- Job: floor of a cargo drone's tail bay; it also ties the two rear arm seats together under the frame.
- Datum: aircraft centre, y aft, z = 0 at the frame's underside. Sizes in mm.
- M4 threads above: (±154, 215), (±154, 274), (±58, 226), (±122, 226), (±242.5, 205.8), (±188.8, 259.5).
- 6 mm spring pins at (±154, 252), (±90, 226), (±209.3, 231.9).
- The tail cover's rim rests on it: 177 either side, ending at y = 392 with R58 corners. The rim is level to y = 327, then rises at 17°.
- A latch under the slope takes two M3 screws at x = ±21, 52.9 up the slope.
- A circuit board stands inside the bay on four M3 standoffs at (±40, 258) and (±40, 318).
- Keep clear of the landing legs' flanges, 6.35 thick under the frame, from x = ±137 to ±175 and y = 123 to 197, their outer edges running straight out to a blunt point at x = ±179, y = 160. Keep clear too of the arm seats' round bosses, which hang 1 mm below the frame from 325.5 outward along each arm's 45° line.
- Load: 3 kN pull across the frame at full thrust.
- Outdoors; 500 a year.

The tray is a tie first and a floor second. Its 3 kN goes through pins, because screws in clearance holes would slip. In 2.28 mm sheet a single 6 mm pin would bear 3,000 / (6 x 2.28) = 219 MPa if it took everything, so I don't go thinner.

Everything lies in one sheet with one bend, so it is laser-cut and folded, with no tooling for 500 a year. 5052-H32 takes the 17° bend at an inside radius of one thickness and stands up to weather. Two wings reach out under the arm seats to their screws and pins, and the rear edge follows the cover's rim.

The pin holes and the 4.2 mm holes for clinched parts are drilled. Clinch nuts and standoffs give the latch and the board full M3 threads, which sheet this thin can't.

The model, in CadQuery:

```python
"""Tail tray."""

import math
import cadquery as cq

SHEET = 2.28
ARM_Z = 511  # arm axes and the middle of the frame, above the ground
BEAM_W, BEAM_H = 38, 64
RAIL_X, RAIL_END = 156, 286
RAIL_IN, RAIL_OUT = RAIL_X - BEAM_W / 2, RAIL_X + BEAM_W / 2
FRAME_LOW = ARM_Z - BEAM_H / 2
SCREW_X = 154  # line of the screws in the rails' top and bottom
CROSS_Y = 226
CROSS_SCREW_XS = (-122, -58, 58, 122)
TRAY_SCREW_YS = (215, 274)
FRAME_PIN_D = 6
RAIL_PIN_Y, CROSS_PIN_X, BLOCK_PIN_AT = 252, 90, (312, 16)  # through both plates, into each rail, cross member and corner block
TRAY_FROM = 200
BLOCK_FROM, BLOCK_FOOT, BLOCK_WALL = 153, 13, 4
BLOCK_FACE, BLOCK_SIDES = 325, (-35, 61)
BLOCK_TAPS = ((317, -26), (317, 50))  # tapped for the plates: r, across
COVER_W = 177
COVER_DRAFT = 1
COVER_R = 58
TAIL_END = 392
CHIN_L, CHIN_FLAT, CHIN_ANGLE = 65, 66.5, 17
CLINCH_D = 4.2
LATCH_SCREW_X = 21
LATCH_SCREW_BACK = 14
REGULATOR_Y = 288
REGULATOR_HOLES = (40, 30)
CLEAR = {4: 4.5}
BOTH = (-1, 1)


def sin(angle):
    return math.sin(math.radians(angle))


def cos(angle):
    return math.cos(math.radians(angle))


def tan(angle):
    return math.tan(math.radians(angle))


def square(x, y):
    """The four corners (±x, ±y)."""
    return [(i * x, j * y) for i in BOTH for j in BOTH]


def mirrored(half):
    """An outline from its +x half."""
    return [*half, *[(-x, y) for x, y in reversed(half)]]


def corner(r, across=0):
    """A point beside the arm that points along +x +y."""
    return ((r - across) * cos(45), (r + across) * cos(45))


BLOCK_X = RAIL_OUT + BLOCK_WALL
BLOCK_BODY = [(BLOCK_X, BLOCK_FROM + BLOCK_FOOT), corner(BLOCK_FACE, BLOCK_SIDES[0]), corner(BLOCK_FACE, BLOCK_SIDES[1]), (BLOCK_X, RAIL_END - BLOCK_FOOT)]

CHIN_R = SHEET
LATCH_RUN = (CHIN_L + (SHEET / cos(CHIN_ANGLE) - 2) * tan(COVER_DRAFT)) / (1 + tan(CHIN_ANGLE) * tan(COVER_DRAFT))
LATCH_LOW = FRAME_LOW + LATCH_RUN * tan(CHIN_ANGLE) - SHEET / cos(CHIN_ANGLE)
REGULATOR_POSTS = [(x, REGULATOR_Y + y) for x, y in square(*REGULATOR_HOLES)]

# Screws into rails, corner blocks and cross member
screws = mirrored([(SCREW_X, y) for y in TRAY_SCREW_YS] + [corner(*p) for p in BLOCK_TAPS])
screws += [(x, CROSS_Y) for x in CROSS_SCREW_XS]
# Pins into the rails, the corner blocks and the cross member
pins = mirrored([(SCREW_X, RAIL_PIN_Y), corner(*BLOCK_PIN_AT), (CROSS_PIN_X, CROSS_Y)])

knee = TAIL_END - CHIN_L
lead = CHIN_R * tan(CHIN_ANGLE / 2)

# Flat part, top face on z = 0, up to the start of the bend
half = [
    (RAIL_IN, CROSS_Y - BEAM_W / 2),
    (RAIL_IN, TRAY_FROM),
    (BLOCK_X, TRAY_FROM),
    *BLOCK_BODY[:3],
    (COVER_W, BLOCK_BODY[3][1]),
    (COVER_W, knee - lead),
]
flat = (
    cq.Workplane("XY")
    .polyline(mirrored(half))
    .close()
    .extrude(-SHEET)
    .edges("|Z and (not <Y) and (not >Y)")
    .fillet(2)
    .edges("|Z and <Y")
    .fillet(1)
    .pushPoints(screws)
    .hole(CLEAR[4])
    .pushPoints(pins)
    .hole(FRAME_PIN_D)
    .pushPoints(REGULATOR_POSTS)  # for the regulator's standoffs
    .hole(CLINCH_D)
)

# Bend
bend = (
    cq.Workplane("XZ", origin=(0, knee - lead, 0))
    .moveTo(0, -SHEET / 2)
    .rect(2 * COVER_W, SHEET)
    .revolve(CHIN_ANGLE, (0, CHIN_R), (1, CHIN_R))
)

# Chin, where the tray rises toward the end, with holes for the latch plate's two nuts
chin = cq.Plane(origin=(0, knee, 0), xDir=(1, 0, 0), normal=(0, -sin(CHIN_ANGLE), cos(CHIN_ANGLE)))
along = LATCH_RUN * cos(CHIN_ANGLE) + (LATCH_LOW - FRAME_LOW) * sin(CHIN_ANGLE) - LATCH_SCREW_BACK
rise = (
    cq.Workplane(chin)
    .moveTo(0, (lead + CHIN_FLAT) / 2)
    .rect(2 * COVER_W, CHIN_FLAT - lead)
    .extrude(-SHEET)
    .faces(">Y")
    .edges("not |X")
    .fillet(COVER_R)
    .pushPoints([(i * LATCH_SCREW_X, along) for i in BOTH])
    .hole(CLINCH_D)
)

result = flat.union(bend).union(rise)
```
